Two joints on our microphone arm are tightened by hand, from one side only. I need the bolt for them.

From the head's side, the stack is a 1.5 mm steel plate, a 10.6 mm pivot with a bore of at least 4.1 mm, another 1.5 mm plate, and a 0.5 mm wave washer. Both plates have a square hole, 4.2 mm across with 0.7 mm corner radii. Beyond the washer sits a hand knob with an M4 brass thread 7 mm long.

The joint is squeezed with up to 320 N, which puts about 0.26 N m on the bolt as the knob turns. Nobody should need a tool to hold it, and the head is in plain view. 100,000 a year, indoors.

The square hole can hold the bolt, so this is a cup-square bolt with a neck 4 mm across. It turns less than 5 degrees before the flats catch. The neck is 1.3 mm long, shorter than the 1.5 mm plate, so the head seats on the plate and not on the neck.

The stack is 14.1 mm with its washer. A 20 mm shank puts 5.9 mm into the brass, more than one diameter. The thread covers the last 9 mm. It starts 3.1 mm inside the washer's outer face, so the knob always tightens before it runs out of thread.

A low domed head, 8 mm across and 2.2 mm high, has no slot to collect dirt and nothing to snag. At 320 N the thread's core sees about 41 MPa of pull. The 0.26 N m of twist adds about 43 MPa of shear, which makes about 85 MPa combined, so soft C10C steel is enough. It cold-heads with neck and dome in the die, takes a rolled thread, and is zinc plated.

The part in CadQuery (millimetres):

```python
"""Knob bolt. An M4 cup-square bolt whose neck is shorter than a plate is thick."""

import cadquery as cq

CUP_HEAD_D = 8
CUP_HEAD_H = 2.2
DOME_R = 6
KNOB_BOLT_L = 20
SQUARE, SQUARE_L, SQUARE_R = 4, 1.3, 0.7  # the square neck that keeps a knob's bolt from turning

dome = cq.Workplane("XY").workplane(offset=CUP_HEAD_H - DOME_R).sphere(DOME_R)
head = cq.Workplane("XY").circle(CUP_HEAD_D / 2).extrude(CUP_HEAD_H).intersect(dome)
shank = cq.Workplane("XY").circle(2).extrude(-KNOB_BOLT_L)
neck = cq.Workplane("XY").rect(SQUARE, SQUARE).extrude(-SQUARE_L).edges("|Z").fillet(SQUARE_R)

bolt = head.union(shank).union(neck)

result = bolt
```
